Under a 230 V circuit board, solder joints and leads end about 5 mm above an earthed steel floor. A barrier must stop a loose strand or a long lead from bridging that gap. The board is 288 × 120 mm and stands on eight round posts of 4.2 mm, at x ±46 and ±138, y ±54 from its centre. Its underside is 6.8 mm above the floor. Earth studs and wire clips round it leave 298 × 130 mm of free floor. The inside of the case can pass 55 °C, and the barrier must not feed a fire. 4,000 are needed yearly.

A film on the floor is the simplest barrier, and the board can still be unscrewed without disturbing it. I use flame-retardant polycarbonate, 0.5 mm thick, which stands the temperature. It leaves 6.3 mm under the board, so no lead touches it.

The sheet measures 294 × 126 mm. That is 3 mm beyond the board on every side, so a strand hanging from the board's edge still lands on film, and it stays inside the free floor.

Eight 5.2 mm holes drop over the posts with 0.5 mm all round. They locate the sheet, and its adhesive back then holds it flat. Corners have a 3 mm radius. A steel-rule die cuts outline and holes together.

CAD program (CadQuery, mm):

```python
"""Insulator."""

import cadquery as cq

POWER_SIZE = (288, 120)
POWER_POSTS = [(x, y) for x in (-138, -46, 46, 138) for y in (-54, 54)]
INSULATOR, INSULATOR_T, INSULATOR_R, INSULATOR_HOLE = [size + 6 for size in POWER_SIZE], 0.5, 3, 5.2

# film between the power board's leads and the floor
result = (
    cq.Workplane("XY")
    .box(*INSULATOR, INSULATOR_T, centered=(True, True, False))
    .edges("|Z")
    .fillet(INSULATOR_R)
    .faces(">Z")
    .workplane(origin=(0, 0, 0))
    .pushPoints(POWER_POSTS)
    .hole(INSULATOR_HOLE)
)
```
